On top of a rover's mast a tilting cradle carries two cameras that measure distance by stereo. This part joins the cameras to the cradle and holds their spacing and direction. The datum is the cradle's centre.

- Cradle: flat top, 78 mm across, with M4 threads 8 mm deep at 25 mm left and right, 12 mm fore and aft.
- Cameras: 0.32 kg each, 54 mm wide and 62 mm long, lenses 150 mm apart. Each has two M4 threads in its base, 8 mm deep, 12 mm fore and aft of its middle.
- The cameras must come off without disturbing the cradle.
- Either camera may droop by no more than 0.01° under its own weight.
- It tilts 45° up and down at 30°/s.
- Two a year.

A flat bar is enough, if it is stiff. I mill it from 6061 plate, 210 × 50 × 6 mm, with 5 mm corners.

Each camera hangs 50 mm outside the cradle's screws. With 3.1 N there, a section 50 mm wide and 6 mm thick turns by about 0.004°, under half of what is allowed.

The thickness also suits the threads: an M4 × 12 screw passes through 6 mm and enters 6 mm of the 8 available, in the cameras and in the cradle alike.

Cameras are screwed from below at 75 mm, outside the cradle's edge at 39 mm, so a key reaches them with the bar in place. The cradle's screws go in from above at 25 mm, between the cameras, which begin 48 mm from the centre. All eight holes are 4.5 mm. The bar weighs 170 g.

CAD program (build123d, mm):

```python
"""Camera bar."""

from itertools import product as every
from build123d import *

CLEAR = {3: 3.4, 4: 4.5, 5: 5.5, 6: 6.6}
CAMERA_SCREW = 12
CRADLE_SCREW = (25, 12)
BAR, BASELINE = (210, 50, 6), 150
DOWN = (0, 0, -1)
HANGING = (Align.CENTER, Align.CENTER, Align.MAX)


def both(size):
    return (-size, size)


def grid(xs, ys, zs):
    """Every point from these values; each is one number or several."""
    return list(every(*(v if isinstance(v, (tuple, list)) else (v,) for v in (xs, ys, zs))))


def facing(spots, way):
    """Places at the spots whose z points out of the face."""
    return [Location(Plane(origin=spot, z_dir=way)) for spot in spots]


def drill(spots, way, d, depth):
    with Locations(*facing(spots, way)):
        Cylinder(d / 2, depth, align=HANGING, mode=Mode.SUBTRACT)


BAR_CAMERA_SCREWS = grid(both(BASELINE / 2), both(CAMERA_SCREW), 0)

with BuildPart() as bar:
    with BuildSketch():
        RectangleRounded(BAR[0], BAR[1], 5)
    extrude(amount=BAR[2])
    drill(BAR_CAMERA_SCREWS + grid(both(CRADLE_SCREW[0]), both(CRADLE_SCREW[1]), 0), DOWN, CLEAR[4], BAR[2])

result = bar.part
```
